Between its two wheels, a tracked robot's rubber band must not sag upward under load. A strip on each side of the track frame bears on the band's inside. Coordinates: y rearward, z up from the ground.
- Band's inner face: z 17, moving at up to 0.52 m/s, wet and gritty.
- Load: 470 N per strip, with the whole robot standing on one track.
- The strip lies against a 4 mm steel plate, 44 mm from the track's middle. Screws of 4.2 x 16 mm come through that plate at y 135, 212 and 289, z 39.
- The band's drive lugs reach 16.5 mm from the middle.
- Wheels of 95 mm radius, up to 38 mm from the middle, turn about (12, 112) and (412, 112). The rear one can slide forward to y 390.
- -25 to 45 °C; 8,000 a year.

Rubber slides on this strip for its whole life, so I take acetal: it is slippery, hardly takes up water and needs no grease. It is cut from 12 mm plate, which takes the 12 mm of each screw beyond the steel and keeps the strip 15.5 mm clear of the lugs.

The lower edge lies at z 17.3, just 0.3 mm above the band, so it carries only when the band is pushed up. About 154 mm of it is flat, and 470 N / (154 x 12 mm) gives 0.25 MPa. Both ends rise to z 30 through 40 mm rounds, so the band and any packed snow are led under and not scraped.

The rear end leans forward toward the top. With the rear wheel slid to y 390, a square end at y 322 would reach into its rim at z 50; the leaning one stays clear by at least 1.5 mm. The three 3.4 mm pilot holes are drilled.

CAD program (build123d, mm):

```python
"""Track slide. y and z are the brief's; x starts at one face of the strip, not at the track's middle."""

import math
from build123d import *

PILOT_D = 3.4
AXLE_Z = 112
WHEEL_R = 95
SLIDE_T, SLIDE_SCREWS = 12, [(y, 39) for y in (135, 212, 289)]


def neighbours(corners):
    """Each corner with its radius and the unit ways to the corner before and after it."""
    points = [Vector(c[0], c[1]) for c in corners]
    for k, (corner, p) in enumerate(zip(corners, points)):
        yield p, corner[2] if len(corner) > 2 else 0, (points[k - 1] - p).normalized(), (points[(k + 1) % len(points)] - p).normalized()


def outline(corners, plane=Plane.XY):
    """A face through corners (u, v) or (u, v, radius)."""
    ends, edges = [], []
    for p, r, back, on in neighbours(corners):
        half = math.radians(back.get_angle(on)) / 2
        ends.append((p + back * (r / math.tan(half)), p + on * (r / math.tan(half))))
        if r:
            edges.append(Edge.make_three_point_arc(ends[-1][0], p + (back + on).normalized() * (r / math.sin(half) - r), ends[-1][1]))
        edges.append(len(ends))
    edges = [Edge.make_line(ends[e - 1][1], ends[e % len(ends)][0]) if isinstance(e, int) else e for e in edges]
    return plane.location * Face(Wire(edges))


def peg(at, d, h0, h1, draft=0.0, plane=Plane.XY):
    """A round solid, d across at h0, that widens by its draft toward h1."""
    start = Plane(plane.from_local_coords((at[0], at[1], h0)), x_dir=plane.x_dir, z_dir=plane.z_dir * math.copysign(1, h1 - h0))
    if not draft:
        return Solid.make_cylinder(d / 2, abs(h1 - h0), start)
    return Solid.make_cone(d / 2, d / 2 + abs(h1 - h0) * math.tan(math.radians(draft)), abs(h1 - h0), start)


def slab(corners, h0, h1, plane=Plane.XY):
    return Solid.extrude(outline(corners, plane.offset(h0)), plane.z_dir * (h1 - h0))


def holes(points, d, h0, h1, plane=Plane.XY):
    return [peg(at, d, h0, h1, 0, plane) for at in points]


ACROSS = Plane.YZ  # sketches in (y, z), heights along +x

low = AXLE_Z - WHEEL_R + 0.3
with BuildPart() as slide:
    add(slab([(100, 50, 4), (100, 30, 6), (125, low, 40), (299, low, 40), (322, 30, 6), (316, 50, 4)], 0, SLIDE_T, ACROSS))
    add(holes(SLIDE_SCREWS, PILOT_D, 0, SLIDE_T, ACROSS), mode=Mode.SUBTRACT)

result = slide.part
```
